The lift-off lid of a laboratory chiller's bath needs a top that sheds drips, hides the lid's steel plate up to a narrow border and shows the user in front a permanent caution triangle. The plate is flat, 162 mm square with corners of R51 in front and R19 behind; from its middle, two 2.9 mm screws at x ±35.4 come up through the plate and this part into a handle that stands on top, 78 × 16 over its feet. One foot has a moulding stub, 1.5 × 4 and up to 0.8 high, at its outer end, and the handle may be fitted either way round; we make 1,500 lids a year and can buy mouldings up to 250 mm.

Moulded in ABS, the top gets its slopes, bosses and caution sign in one shot. It is 150 mm square, so 6 mm of the plate shows all round.

The edge is 5 mm high, and from there the top rises to 8.5 at a flat of 84 × 24 for the handle. The slopes of at least 3° let drips run off. The triangle stands 0.4 mm proud on the front one.

Underneath, the part is hollow with a 2.5 mm wall, since a solid 8.5 mm would cool slowly and sink. Two bosses, 6.6 mm across at the foot, run down to the plate. Without them the screws would pull the crown in.

The outer edge has 2° of draft. The sprue stands over one screw hole and is drilled out, so its mark lies under the handle. Both ends of the flat have a pocket 1 deep for the handle's stub, so that the handle can go on either way round. It is 1.8 wide with R0.2 at the floor, and leaves 1.5 of the wall under it. A pocket 1.5 wide and 0.8 deep, with the R0.7 of the other inside corners, would narrow from 0.1 down, and a full stub would hold its foot up to 0.7 mm off the flat. The 0.3 of play lies on the outer side, since only 0.4 of plastic parts the pocket from the screw hole. The screws have 0.25 of play all round in their holes, so the handle can move out a little to free the stub. About 0.3 of each pocket shows beyond the foot, and a drop can stand there.

The model, in CadQuery:

```python
"""Lid cover."""

import math
import cadquery as cq

CLEAR = {3: 3.4, 4: 4.8, 5: 5.5}
LID_COVER = (150, 45, 13)
LID_EDGE = 5
LID_CROWN = 8.5
WALL, ROOT_R = 2.5, 0.7  # mouldings, and the radius in their inside corners
HANDLE_L = 78
HANDLE_W = 16
HANDLE_LEG = 6
GRIP_LEAN = 1.2
HANDLE_GATE = (1.5, 4)
GATE_POCKET, GATE_PLAY, GATE_R = 1, 0.3, 0.2  # the pocket's depth, its play on the outer side, and the radius at its floor, which stays clear of a stub 0.8 high
CAUTION_Y, CAUTION_R, CAUTION_LINE = 30, 12, 1.5
SIDES = (1, -1)
HANDLE_HOLES = [(s * (HANDLE_L - HANDLE_LEG - GRIP_LEAN) / 2, 0) for s in SIDES]


def outline(points):
    """A polygon; a third number rounds that corner."""
    face = cq.Face.makeFromWires(cq.Wire.makePolygon([cq.Vector(p[0], p[1], 0) for p in points], close=True))
    for x, y, radius in (p for p in points if len(p) == 3):
        corner = min(face.Vertices(), key=lambda v: math.dist(v.toTuple()[:2], (x, y)))
        face = face.fillet2D(radius, [corner])
    return face.outerWire()


def mouth(side, front, rear, inset=0.0, depth=None):
    """An outline of the cover, its hollow or its flat: wide radii in front (-Y), small ones behind."""
    x, y = side / 2 - inset, (depth or side) / 2 - inset
    return outline([(-x, -y, front - inset), (x, -y, front - inset), (x, y, rear - inset), (-x, y, rear - inset)])


def lid_land():
    """The flat of the lid's crown, under the handle."""
    return mouth(HANDLE_L + 6, 9, 3, depth=HANDLE_W + 8)


def at_height(wire, z):
    """An outline lifted to height z."""
    return wire.moved(cq.Location((0, 0, z)))


land = lid_land()
hollow = cq.Workplane(
    obj=cq.Solid.makeLoft(
        [
            mouth(*LID_COVER, WALL),
            at_height(mouth(*LID_COVER, WALL + 0.2), LID_EDGE - WALL),
            at_height(land, LID_CROWN - WALL),
        ],
        True,
    )
).clean()
hollow = hollow.edges().filter(lambda e: abs(e.Center().z - LID_EDGE + WALL) < 0.01).fillet(WALL / 2)
for x, y in HANDLE_HOLES:
    hollow = hollow.cut(cq.Workplane(obj=cq.Solid.makeCone(3.3, 3.5, LID_CROWN, cq.Vector(x, y, 0))))  # bosses round the handle's screws
hollow = (
    hollow.faces(">Z")
    .edges(cq.selectors.BoxSelector((-40, -5, 0), (40, 5, LID_CROWN), boundingbox=True))
    .fillet(ROOT_R)
)

# room for the stub of the handle's gate
pocket = cq.Workplane("XY").box(HANDLE_GATE[0] + GATE_PLAY, HANDLE_GATE[1] + 1, 2 * GATE_POCKET).edges("|Y").fillet(GATE_R)

cover = (
    cq.Workplane("XY")
    .add(mouth(*LID_COVER))
    .toPending()
    .extrude(LID_EDGE, taper=2)
    .faces(">Z")
    .edges()
    .fillet(1.6)
)
crown = cq.Solid.makeLoft([at_height(mouth(*LID_COVER, 2), LID_EDGE), at_height(land, LID_CROWN)], True)
cover = cover.union(cq.Workplane(obj=crown)).cut(hollow)
for x, y in HANDLE_HOLES:
    cover = cover.cut(cq.Workplane(obj=cq.Solid.makeCone(CLEAR[3] / 2 + 0.1, CLEAR[3] / 2, LID_CROWN, cq.Vector(x, y, 0))))
for s in SIDES:
    cover = cover.cut(pocket.translate((s * (HANDLE_L - HANDLE_GATE[0] + GATE_PLAY) / 2, 0, LID_CROWN)))

# the raised caution triangle
slope = math.atan2(LID_CROWN - LID_EDGE, LID_COVER[0] / 2 - 2 - (HANDLE_W + 8) / 2)
front = cq.Plane(
    origin=(0, 2 - LID_COVER[0] / 2, LID_EDGE - 0.1),
    xDir=(0, math.cos(slope), math.sin(slope)),
    normal=(0, -math.sin(slope), math.cos(slope)),
)


def triangle(radius, top_radius):
    """A triangle with sloping sides round CAUTION_Y, pointing up the lid."""
    return (
        cq.Workplane(front)
        .center(CAUTION_Y, 0)
        .polygon(3, 2 * radius)
        .workplane(offset=0.5)
        .polygon(3, 2 * top_radius)
        .loft()
    )


inner_r = CAUTION_R - 2 * CAUTION_LINE
caution = triangle(CAUTION_R, CAUTION_R - 1).cut(triangle(inner_r, inner_r + 1))  # sides at 45 degrees
cover = cover.union(caution)

result = cover
```
